A robot's wrist reducer is greased through its aluminium side cover, and the cover needs a durable port for the plug.

The cover's outer face is flat, with 45 mm free all round the port. Taking the port's centre as datum, there is a 12 mm hole through the cover, and an M4 thread 22 mm to each side, 8.5 mm deep. The plug is a taper screw plug M10×1, which comes out at every greasing so that a hand gun can be screwed in. The joint to the cover will be bedded on liquid sealant. Expect dust and wiping with cleaner. We need 400 a year.

The plug's thread is worked at every service, so it belongs in steel and in a part that can be changed without scrapping the cover. S235 plate, 6 mm thick, gives six turns of M10×1. It is laser cut, drilled and tapped in a jig, deburred and painted.

Two screws in line with the port call for a lozenge: wide in the middle, where the tapping wrench and gun load it, and narrow at the ends. It measures about 63 by 42 mm over its rounded corners. The 4.5 mm screw holes keep 6 mm of metal to the sloping sides, and nearly 15 mm remain round the M10 thread. That leaves a broad face for the sealant.

The part in CadQuery (millimetres):

```python
"""Grease port plate."""

import cadquery as cq

CLEARANCE = {3: 3.4, 4: 4.5, 5: 5.5, 6: 6.6, 8: 9, 10: 11, 12: 13.5, 16: 17.5, 20: 22}

LOZENGE_T = 6
LOZENGE_HOLES = (44, 0)


def make_grease_port_plate():
    wide, high = LOZENGE_HOLES
    return (
        cq.Workplane("XY")
        .polyline([(38, 0), (0, 23), (-38, 0), (0, -23)])
        .close()
        .extrude(LOZENGE_T)
        .edges("|Z and (<X or >X)")
        .fillet(7)
        .edges("|Z and (<Y or >Y)")
        .fillet(12)
        .cut(
            cq.Workplane("XY")
            .pushPoints([(-wide / 2, high / 2), (wide / 2, high / 2)])
            .circle(CLEARANCE[4] / 2)
            .extrude(LOZENGE_T)
        )
        .cut(cq.Workplane("XY").circle(10 / 2).extrude(LOZENGE_T))
    )


result = make_grease_port_plate()
```
